Please design the bar that stiffens the rear edge of a quilt frame and ties its two side bars together.

A steel ledge 3 mm thick and 136 mm deep lies on top of your bar and carries the clamps. With the quilt's edge they weigh about 120 N, spread over the length. The side bars, 40 mm wide, lie above the ledge. Each is held by an upright M8 bolt, 20 mm in from the ledge's rear edge, that passes through everything and is drawn up hard. The frame has five widths, with the bolts 925, 1,000, 1,200, 1,275 or 1,350 mm either side of the middle.

The sewing hook's drive comes in under the ledge from the front, so keep to the rear 48 mm. The ends must stay within 1,400 mm of the middle. Cloth and hands touch the bar. 200 a year.

Cloth rubs here every day, and chipped paint or rust would mark it. So the bar is stainless 304 tube, sawn and drilled, with no coating.

A 40 x 40 mm section fits the space behind the hook's drive and puts the bolts on its centre line. With a 2 mm wall it weighs about 62 N. Together with the 120 N on it, and over 2,700 mm between bolts, the tube alone would sag about 3.4 mm. The ledge, once welded on, reduces that.

The length is 2,740 mm, which ends flush with the side bars at the widest setting.

An M8 bolt drawn up hard would crush a 2 mm wall. The ten holes are therefore 14 mm wide and go right through, to take a welded sleeve each, which carries the bolt's force from top to bottom. The outermost holes keep 13 mm of metal to the tube's end.

The saw leaves sharp edges at the tube's open ends, which would cut hands and snag cloth. These edges are therefore rounded by 0.5 mm, inside and out, which leaves 1 mm of the wall flat between them.

CAD program (FreeCAD, mm):

```python
"""Rear bar."""

import FreeCAD as App
import Part
from FreeCAD import Vector

DOWN = Vector(0, 0, -1)
SIDES = (-1, 1)
CRUSH_D = 14
BAR_WALL = 2
SIDE_X = 1350
SIDE_W = 40
WIDTH_HOLES = (925, 1000, 1200, 1275, SIDE_X)  # clear of the end bars' clamps; for the two narrowest the side bar is lifted over the outer ones
REAR_L = 2 * SIDE_X + SIDE_W
REAR_TUBE = 40
END_R = 0.5  # on the sawn ends' edges, which hands and cloth touch


def rounded_bar(length, w, h, r):
    """A bar along x, centred on the origin, its long edges rounded."""
    bar = Part.makeBox(length, w, h, Vector(-length / 2, -w / 2, -h / 2))
    return bar.makeFillet(r, [e for e in bar.Edges if e.BoundBox.XLength > length / 2])


def box_section(length, w, h, wall):
    outer = rounded_bar(length, w, h, 2 * wall)
    inner = rounded_bar(length, w - 2 * wall, h - 2 * wall, wall)
    return outer.cut(inner)


def drill(shape, d, starts, way, depth):
    return shape.cut([Part.makeCylinder(d / 2, depth, start, way) for start in starts])


bar = box_section(REAR_L, REAR_TUBE, REAR_TUBE, BAR_WALL)
edges = [e for e in bar.Edges if abs(abs(e.CenterOfMass.x) - REAR_L / 2) < 0.01]
bar = bar.makeFillet(END_R, edges)  # both ends, inside and out
bar = drill(bar, CRUSH_D, [Vector(s * x, 0, REAR_TUBE / 2) for x in WIDTH_HOLES for s in SIDES], DOWN, REAR_TUBE)

result = bar
Part.show(result)
```
